A rotary drive's shaft turns in a roller bearing dropped into the body from above. This part keeps the bearing down and dirt out. Heights are from the body face on which it is set; the shaft axis is the centre.

- Bearing outer ring: 31 mm outside, 26.4 mm inside, held through a shim 28 to 30.8 mm in diameter.
- Pull on the shaft: 260 N upward.
- A 24 mm flange turns through the part and ends at 3.2 mm height. Nothing may reach that height.
- Below the flange, a turning rim of 27.2 mm fills heights 0.1 to 0.7 mm.
- Two M3 countersunk screws at (11.6, -18) and (-11.6, 18).
- Body 32.6 mm wide here; 7 mm sleeves at (0, ±22) stay free.
- Dust and oil mist; 3,000 a year.

The part is flat, with an outline that would take long to mill, so it is laser-cut from 2.5 mm stainless 420. The bore, step and screw holes are then milled.

A 31 mm disc covers the bearing ring, and two ears of 3.9 mm radius reach out to the screws. Each screw carries 130 N of the pull. With only two ears, the lift of the plate at full load should be measured.

The bore is 24.6 mm, 0.3 mm clear of the flange all round but smaller than the turning rim. A step underneath, 27.7 mm wide and 0.95 mm deep, gives that rim 0.25 mm at its edge and above it. Dirt has to turn three corners to reach the rollers, and grease fills the gap. Above the step 1.55 mm of steel remains. The countersinks are 6.72 mm wide for the M3 heads.

The part in build123d (millimetres):

```python
"""Retaining plate."""

from math import acos, atan2, cos, sin
from build123d import *

HEIGHT = 27.2
EDGE, LEAD = 0.2, 0.3  # broken edges and lead-in chamfers
PLATE_R = 15.5
PLATE_BORE = 24.6
EAR_Y, EAR_R, BLEND_R = 18, 3.9, 7
EAR_X = PLATE_R - EAR_R
EARS = [(EAR_X, -EAR_Y), (-EAR_X, EAR_Y)]
PLATE_T = 2.5
PLATE_Z = HEIGHT - PLATE_T
SCREW_CLEAR = 3.4
SCREW_SINK = 6.72
SHIM_T = 0.2
MAIN_TOP = PLATE_Z - SHIM_T
SHOULDER_H = 0.3
SHIELD_D, SHIELD_T, SHIELD_GAP = 27.2, 0.6, 0.25
SHIELD_Z = MAIN_TOP + SHOULDER_H
STEP_D, STEP_DEPTH = SHIELD_D + 2 * SHIELD_GAP, SHIELD_Z + SHIELD_T + SHIELD_GAP - PLATE_Z
UP = (Align.CENTER, Align.CENTER, Align.MIN)


def plate_outline(grow=0.0):
    """A disc with two ears: each has a straight flank along the housing's edge and a hollow one toward the middle."""
    disc, ear, blend = PLATE_R + grow, EAR_R + grow, BLEND_R - grow
    centre = Vector(*EARS[0])
    far, near = disc + blend, ear + blend
    angle = atan2(centre.Y, centre.X) - acos((far**2 + centre.length**2 - near**2) / (2 * far * centre.length))
    hollow = Vector(cos(angle), sin(angle)) * far
    on_disc, on_ear = hollow * (disc / far), centre + (hollow - centre) * (ear / near)
    with BuildSketch(mode=Mode.PRIVATE) as outline:
        with BuildLine():
            for s in (1, -1):
                Line((s * disc, 0), (s * disc, -s * EAR_Y))
                TangentArc((s * disc, -s * EAR_Y), on_ear * s, tangent=(0, -s))
                RadiusArc(on_ear * s, on_disc * s, -blend)
                RadiusArc(on_disc * s, (-s * disc, 0), disc)
        make_face()
    return outline.sketch


with BuildPart() as plate:
    with BuildSketch():
        add(plate_outline())
        Circle(PLATE_BORE / 2, mode=Mode.SUBTRACT)
    extrude(amount=PLATE_T)
    under, top = plate.faces().filter_by(Axis.Z).sort_by(Axis.Z)
    chamfer(under.outer_wire().edges(), LEAD)
    chamfer(top.inner_wires()[0].edges(), EDGE)
    Cylinder(STEP_D / 2, STEP_DEPTH, align=UP, mode=Mode.SUBTRACT)
    with Locations(*[(x, y, PLATE_T) for x, y in EARS]):
        CounterSinkHole(SCREW_CLEAR / 2, SCREW_SINK / 2, counter_sink_angle=90)

result = plate.part
```
